The chest of a robot toy carries a blue light, which is only an ornament: there is no lamp behind it. In truck form the chest is the underside, so the ornament looks at the floor from a height of 17 mm. Design it as a separate piece, glued in.

- Seat: a round pocket in the chest, 13.8 mm across and 0.7 mm deep.
- In the pocket's middle: a through hole of 2.7 mm.
- It should stand a little proud of the chest and show a triangle.
- It must not catch on carpet or fingernails, and must stay in place in an 850 mm drop.
- One for each toy, 50,000 a year.

Blue ABS gives the colour without paint and takes the same glue as the chest. The piece is a plain disc that falls out of a two-plate mould.

It is 13 mm across, which leaves 0.4 mm all round in the pocket. The stub of a gate on the rim fits in that gap, so no one has to trim it flush. At 1.6 mm thick, the disc stands 0.9 mm proud: enough to be seen. But on a square front edge, a fingernail or a loop of carpet catches on those 0.9 mm. So that edge has a 45° bevel of 1 mm: the upright rim, 0.6 mm high with the gate on it, ends 0.1 mm below the chest's face, and the flat that is left, 11 mm across, still holds the triangle.

The triangle is sunk 0.4 mm, with its corners on a 10 mm circle. A 2.5 mm peg on the back, 2 mm long with a bevelled tip, centres the disc and adds glue area in the hole.

The part in build123d (millimetres):

```python
"""Reactor. The disc on the robot's chest, face up."""

import math
from build123d import *

WALL = 2.0  # the peg's length
DRAFT = 1.0
FINE_DRAFT = 0.7  # of a boss, unless another is given
LINE_DEPTH = 0.4
LEAD_IN = 0.3
PEG_D = 2.5
REACTOR_D = 13
REACTOR_BEVEL = 1.0  # starts 0.1 below the chest's face, so that nothing catches on the rim
X, Y, Z = Vector(1, 0, 0), Vector(0, 1, 0), Vector(0, 0, 1)
PLAN = (X, -Y, Z)  # outlines are (x, -y), drawn along z


def at(view, u, v, w):
    return view[0] * u + view[1] * v + view[2] * w


def polar(centre, r, angle):
    return centre[0] + r * math.cos(math.radians(angle)), centre[1] + r * math.sin(math.radians(angle))


def sketch(view, points, w):
    """The closed outline, with its corners rounded, at depth w."""
    corners = [at(view, p[0], p[1], w) for p in points]
    turns = []
    for k, (corner, point) in enumerate(zip(corners, points)):
        radius = point[2] if len(point) > 2 else 0
        back, on = (corners[k - 1] - corner).normalized(), (corners[(k + 1) % len(corners)] - corner).normalized()
        half = math.radians(back.get_angle(on)) / 2
        leg = radius / math.tan(half)
        crown = corner + (back + on).normalized() * (radius / math.sin(half) - radius) if radius else None
        turns.append((corner + back * leg, crown, corner + on * leg))
    edges = []
    for (start, crown, end), following in zip(turns, turns[1:] + turns[:1]):
        if crown is not None:
            edges.append(Edge.make_three_point_arc(start, crown, end))
        if (following[0] - end).length > 1e-6:
            edges.append(Edge.make_line(end, following[0]))
    return Face(Wire(edges))


def prism(view, face, start, end, taper):
    """The face extruded from start to end, and drawn in by its draft on the way."""
    way = view[2] * math.copysign(1, end - start)
    solid = Solid.extrude(face, way * abs(end - start))
    if not taper:
        return solid
    flanks = [f for f in solid.faces() if abs(f.normal_at().dot(way)) < 0.5]
    return solid.draft(flanks, Plane(origin=view[2] * start, z_dir=way), taper)


def block(view, points, start, end, taper=DRAFT):
    return prism(view, sketch(view, points, start), start, end, taper)


def rod(view, centre, diameter, start, end, taper=0.0):
    """A round of that diameter at start, which widens by its draft toward end."""
    length = abs(end - start)
    plane = Plane(origin=at(view, *centre[:2], start), x_dir=view[0], z_dir=view[2] * (end - start))
    if not taper:
        return Solid.make_cylinder(diameter / 2, length, plane)
    return Solid.make_cone(diameter / 2, diameter / 2 + length * math.tan(math.radians(taper)), length, plane)


def pocket(view, outlines, start, end, taper=0.0):
    add([block(view, points, start, end, taper) for points in outlines], mode=Mode.SUBTRACT)


def boss(view, centres, diameter, tip, root, taper=FINE_DRAFT, mode=Mode.ADD):
    add([rod(view, c, diameter, tip, root, taper) for c in centres], mode=mode)


def peg(view, centres, diameter, tip, root, taper=0.0):
    """A boss with a lead-in at its tip."""
    shank = tip + math.copysign(LEAD_IN, root - tip)
    boss(view, centres, diameter - 2 * LEAD_IN, tip, shank, 45)
    boss(view, centres, diameter, shank, root, taper)


with BuildPart() as disc:
    boss(PLAN, [(0, 0)], REACTOR_D, 0, 1.6, 0)
    chamfer(disc.edges().sort_by(Axis.Z)[-1], REACTOR_BEVEL)
    pocket(PLAN, [[polar((0, 0), 5, a) for a in (60, 180, 300)]], 1.6, 1.6 - LINE_DEPTH)
    peg(PLAN, [(0, 0)], PEG_D, -WALL, 0)

result = disc.part
```
